Two thin sheets of a clean bench bow between their fixings and would let their seals leak. One stiffener is to serve both.

**On a rear panel (two)**
- They run along the panel's long edges, between end ribs whose feet are 1,220 mm apart.
- The 1.2 mm panel is screwed every 252 mm on foam tape. Air at 250 Pa loads each edge with 250 x 0.264 = 66 N/m.
- Free depth: 101 mm.

**On a filter seat (one)**
- It backs a line of eight studs at 160 mm pitch in 1.2 mm sheet, 39 mm above the seat's lower edge.
- The free strip is 63 mm high from that edge and 40 mm deep.
- The filter's gasket, 15 mm wide, presses with an estimated 50 kPa, or 0.05 x 15 = 0.75 N/mm.

Both places are welded and painted steel, at 10 to 40 °C. The total is 1,800 a year.

An angle with unequal legs suits both places, so one drawing covers 1,800 pieces. It is laser-cut from 1.2 mm DC01, the same steel as the sheets it is welded to, and bent once.

On the panel the 20 mm leg lies flat and the 35 mm leg stands up. That gives a second moment of area of about 8,500 mm⁴, against 4 for a 26 mm strip of bare sheet.

On the seat it is turned over. The 35 mm leg lies flat, wide enough to cover the stud line with metal on both sides, and the 20 mm leg stands out within the 40 mm of room. That still gives about 2,100 mm⁴. Between studs, 0.75 N/mm over 160 mm then bends it by less than 0.02 mm.

The length of 1,218 mm leaves 1 mm at each end rib, and reaches 49 mm past the outermost studs.

The part in CadQuery (millimetres):

```python
"""Long rib."""

import cadquery as cq

T = 1.2
RIB_X = 630
RIB_FOOT = 20
RIB_D = 35

length = 2 * (RIB_X - RIB_FOOT - 1)
foot = RIB_FOOT
depth = RIB_D

result = (
    cq.Workplane("YZ")
    .polyline([(0, depth), (0, 0), (foot, 0), (foot, T), (T, T), (T, depth)])
    .close()
    .extrude(length / 2, both=True)
    .edges(cq.selectors.NearestToPointSelector((0, 0, 0)))
    .fillet(2 * T)
    .edges(cq.selectors.NearestToPointSelector((0, T, T)))
    .fillet(T)
)
```
